In a magnetic stand for microplates, 384 magnets sit in the through bores of an aluminium holder. This part closes the holder from below and is the seat of every magnet.

Requirements:
- Magnets: 3 mm across, 24 x 16 at 4.5 mm, centred, all the same pole up, so neighbours push each other out of their bores. Their tops should end in one plane.
- Holder: 128.2 x 85.2 mm, with M2.5 threads at 58.5 mm lengthwise and 16 mm crosswise either side of centre. The screws are M2.5 x 6 countersunk, heads 5.6 mm across, driven from below; they need at least 3.5 mm of thread in the holder.
- Underneath, the part slides on a flat aluminium tray when the stand is adjusted. Guides and set screws touch the holder's edges and must not touch this part.
- Water and ethanol may reach it.
- 200 a year.

The magnets repel each other, so the seat should pull them down. That calls for a magnetic steel, and the spills call for one that resists rust: ferritic stainless 430. Flat sheet gives all 384 magnets one common seat without machining.

The sheet is 2 mm thick. The 90-degree countersinks, 6 mm across over 3.4 mm holes, go 1.3 mm deep and leave a 0.7 mm land; 1.5 mm sheet would leave 0.2 mm. The 5.6 mm heads sink 0.2 mm below the surface, so the plate slides on its own face, and 4.2 mm of screw reaches into the holder.

The outline is 127.8 x 84.8 mm, 0.2 mm inside the holder all round, which keeps the cut edge off the guides and set screws. Laser cutting makes outline and holes without a die; the countersinks follow with a piloted cutter.

The part in OpenSCAD (millimetres):

```openscad
// Backing plate. Ferritic steel: the magnets pull themselves down on to it, which brings their tops into one plane.

$fn = 96;

NEST_L = 128.4;  // between the stand's guides: nest for an ANSI/SLAS 1 microplate
NEST_W = 86.2;
END_PLAY = 0.1;  // the end guides centre the holder lengthwise within this
TRIM = 0.5;  // the set screws shift it this far each way across
BACKING_T = 2;
BACKING_R = 1.5;
BACKING_INSET = 0.2;  // keeps its cut edge off the guides and the set screws
SCREW_X = 58.5;
SCREW_Y = 16;
CLEARANCE_D = 3.4;
SINK_D = 6;  // sinks the heads 0.2 into the backing plate's underside
HOLDER_L = NEST_L - 2 * END_PLAY;
HOLDER_W = NEST_W - 2 * TRIM;
BACKING_L = HOLDER_L - 2 * BACKING_INSET;
BACKING_W = HOLDER_W - 2 * BACKING_INSET;
SCREW_PLACES = [for (p = [[-1, -1], [1, -1], [1, 1], [-1, 1]]) [p[0] * SCREW_X, p[1] * SCREW_Y]];
eps = 0.01;

module rounded_rectangle(l, w, r) {
    offset(r = r)
        square([l - 2 * r, w - 2 * r], center = true);
}

// Through hole with a 90 degree countersink in the underside
module countersunk_hole() {
    translate([0, 0, -eps]) {
        cylinder(h = BACKING_T + 2 * eps, d = CLEARANCE_D);
        cylinder(h = SINK_D / 2 + eps, r1 = SINK_D / 2 + eps, r2 = 0);
    }
}

difference() {
    linear_extrude(height = BACKING_T)
        rounded_rectangle(BACKING_L, BACKING_W, BACKING_R);
    for (p = SCREW_PLACES)
        translate(p)
            countersunk_hole();
}
```
